A bicycle's rear mudguard needs a fixing point between the two seat stays, above the wheel.

- The stays are steel tubes of 15.875 mm. Where the piece sits, their centres are 36.6 mm either side of the wheel's mid-plane, and each leans inward by 10.6° going up.
- The mudguard's ridge touches the underside of the piece, 383 mm from the axle, square to the line from axle to seat bolt.
- One M5 screw on the mid-plane holds the mudguard, with a nut above.
- The guard weighs about 0.5 kg; allow 50 N for shaking on rough roads.
- The piece is joined permanently to the stays.
- 100,000 a year.

A flat plate across the stays gives the mudguard a square face and the screw a plain hole, so one blanking die makes the whole piece. It is 2.66 mm S235, which welds easily to the stays.

Each end has a half-round notch that sits against its stay. The stays cross the plate at a slant: a 15.875 mm tube cuts it as an oval 16.15 mm wide, which shifts 0.5 mm through the thickness. The notch is therefore 16.675 mm across. The plate is 25.9 mm deep, which leaves a 4.6 mm horn on either side of each notch for the weld.

With 50 N at the middle of the 56.6 mm span, the section through the 5.3 mm screw hole sees about 29 MPa. The thickness is there for welding and handling more than for strength.

CAD program (CadQuery, mm):

```python
"""Seat stay bridge."""

from math import asin, cos, degrees, pi, radians, sin, sqrt
import cadquery as cq


def ray(length, angle):
    return cq.Vector(length * cos(radians(angle)), length * sin(radians(angle)), 0)


def stay_at(knees, x):
    """How far out the run between a stay's knees is at x along the strut."""
    (ax, az), (bx, bz) = knees
    return az + (bz - az) * (x - ax) / (bx - ax)


PLATE = 2.66
WALL = 1.2
WHEEL_R, DROP, TOP_HEIGHT = 355, 55, 818
HEAD_ANGLE = 67.5  # the seat tube is parallel to the head
CHAIN_PITCH = 12.7
LINKS = 114
BIG_TEETH = 48
SMALL_TEETH = 18
FREE_LINKS = LINKS - (BIG_TEETH + SMALL_TEETH) / 2
CENTRES = CHAIN_PITCH / 4 * (FREE_LINKS + sqrt(FREE_LINKS**2 - 2 * ((BIG_TEETH - SMALL_TEETH) / pi) ** 2))
DRIVE_ANGLE = degrees(asin(DROP / CENTRES))
BRACKET_AT = cq.Vector(0, WHEEL_R - DROP, 0)
REAR_AT = BRACKET_AT + ray(CENTRES, DRIVE_ANGLE)
SEAT_JOINT = (TOP_HEIGHT - BRACKET_AT.y) / sin(radians(HEAD_ANGLE))
EAR = cq.Vector(-6, -21, 18)
END_Z = 58
END_T = 6.35
STAY_Z = END_Z + END_T + WALL
SEAT_BOLT = BRACKET_AT + ray(SEAT_JOINT + EAR.x, HEAD_ANGLE) + ray(EAR.y, HEAD_ANGLE + 90)
STRUT_TOP = (SEAT_BOLT - REAR_AT).Length
STRUT_KNEES = (230, STAY_Z), (STRUT_TOP - 50, EAR.z + WALL)
GUARD_R = 383

stay_z = stay_at(STRUT_KNEES, GUARD_R + PLATE / 2)
d = 15.875

result = (
    cq.Workplane("XY")
    .box(2 * stay_z, d + 10, PLATE, centered=(True, True, False))
    .edges("|Z")
    .fillet(1.5)
    .faces(">Z")
    .workplane(origin=(0, 0, PLATE))
    .pushPoints([(stay_z, 0), (-stay_z, 0)])
    .hole(d + 0.8)
    .faces(">Z")
    .workplane(origin=(0, 0, PLATE))
    .hole(5.3)
)
```
